At each end of a driverless carrier, a plastic cover needs a firm backing that also meets low obstacles. Measure from the vehicle's centre and the ground. The backing joins a 4 mm nose plate, underside 27 mm up, with sides at x = ±411 from y = 1,050, corner radii of 64 and a bow of radius 5,984 reaching y = 1,184. It also joins two floor ears of the same thickness and height at x = ±411, y = 660 to 715. Above them, 20 mm posts for the cover's screws cross that line at y = 672, 101 mm up. Castors sweep a radius of 150 mm about x = ±255, y = 995.

The cover weighs under 1.5 kg. Its ledge rests at a height of 171.6 mm; its inside is at x = ±422, with a 5.6 mm radius under the ledge. At x = ±290 it has two catches, 60 wide and 2 thick, that fall inward at 16°, to tips 124.9 mm up, and must be held down. Their upper faces are 131.5 mm up at 13 mm inside the cover's bowed outline, whose nose is at y = 1,200. We need 240 a year.

The backing has to follow the nose plate's edge, hold up a ledge and trap two catches. One upright strip does all three. It is 3 mm S355, laser-cut flat with its slots and then rolled round both corners, which needs no form tool.

Its inner face lies on the nose plate and the floor ears, where it is welded. Its outer face is then at x = ±414, which is inside the radius under the cover's ledge, so the ledge sits flat on it. The strip runs from 27 mm to 171.6 mm above the ground, 144.6 mm high: flush with the plates below and touching the ledge above. The tails end at y = 688, half-way along the ears and 6 mm clear of the posts.

Each slot is 68 mm wide, which leaves 4 mm on either side of a catch. Its top is at 131.7 mm, about 0.2 mm above the seated catch, so the ledge can hardly lift. The slot is 10 mm high, because the catch's tip, which enters first, is lower than the part that finally sits in the slot.

The model, in CadQuery:

```python
"""Bumper band. Rolled strip round each end. It shows below the end skirt and carries that skirt's ledge; the skirt's catches bear on the tops of its slots. z = 0 is the strip's lower edge, 27 mm above the ground."""

from math import asin, cos, degrees, radians, sin, sqrt, tan
import cadquery as cq

HALF_LENGTH, HALF_WIDTH = 1200, 427
CORNER, BOW = 80, 6000                  # radii in plan: corners, and the bow of each end
CORNER_X = HALF_WIDTH - CORNER
BOW_Y = HALF_LENGTH - BOW
CORNER_Y = BOW_Y + sqrt((BOW - CORNER) ** 2 - CORNER_X ** 2)
BOW_ANGLE = degrees(asin(CORNER_X / (BOW - CORNER)))
DIAGONAL = (90 - BOW_ANGLE) / 2         # the way a corner faces
HOOD_START = 625
CLEARANCE = 27
SLOT_LOW = 175
DRAFT = 1                               # on the formed covers
GLUE = 0.2
SKIRT_T = 3.4
SKIRT_SCREW_Z = 101
CATCH, CATCH_T, CATCH_LEAD, CATCH_X, CATCH_Z = (60, 30, 25), 2, 15, 290, 132        # width, foot, tongue; inside the end skirts
BAND_INSET = 13
BAND_T = 3
BAND_Y = 688


def plan(inset, start):
    """One end of the body seen from above, drawn in by inset, from y = start."""
    x, r = HALF_WIDTH - inset, CORNER - inset
    on_corner = lambda angle, side=1: (side * (CORNER_X + r * cos(radians(angle))), CORNER_Y + r * sin(radians(angle)))
    return (
        cq.Workplane("XY")
        .moveTo(-x, CORNER_Y)
        .lineTo(-x, start)
        .lineTo(x, start)
        .lineTo(x, CORNER_Y)
        .threePointArc(on_corner(DIAGONAL), on_corner(2 * DIAGONAL))
        .threePointArc((0, HALF_LENGTH - inset), on_corner(2 * DIAGONAL, -1))
        .threePointArc(on_corner(DIAGONAL, -1), on_corner(0, -1))
        .close()
    )


FORM_START = HOOD_START - 60            # the cut that hollows the strip runs past its tails, to leave them open
skirt_inset = lambda z: (z - SKIRT_SCREW_Z) * tan(radians(DRAFT))


def on_bow(x, inset, z):
    """A place on the bow of the far end, with y pointing outward."""
    return (
        cq.Workplane("XY", origin=(0, BOW_Y, z))
        .transformed(rotate=(0, 0, -degrees(asin(x / BOW))))
        .center(0, BOW - inset)
    )


CATCH_INSET = skirt_inset(CATCH_Z) + SKIRT_T + GLUE

slope = radians(CATCH_LEAD + DRAFT)
tongue_top = CATCH_Z + CATCH_T / cos(slope) - (BAND_INSET - CATCH_INSET) * tan(slope)
slot_top = round(tongue_top + 0.2, 1) - CLEARANCE

piece = (
    plan(BAND_INSET, BAND_Y)
    .extrude(SLOT_LOW - SKIRT_T - CLEARANCE)
    .cut(plan(BAND_INSET + BAND_T, FORM_START).extrude(SLOT_LOW))
)
for x in (-CATCH_X, CATCH_X):
    piece = piece.cut(on_bow(x, BAND_INSET, slot_top).rect(CATCH[0] + 8, 4 * BAND_T).extrude(-10))

result = piece
```
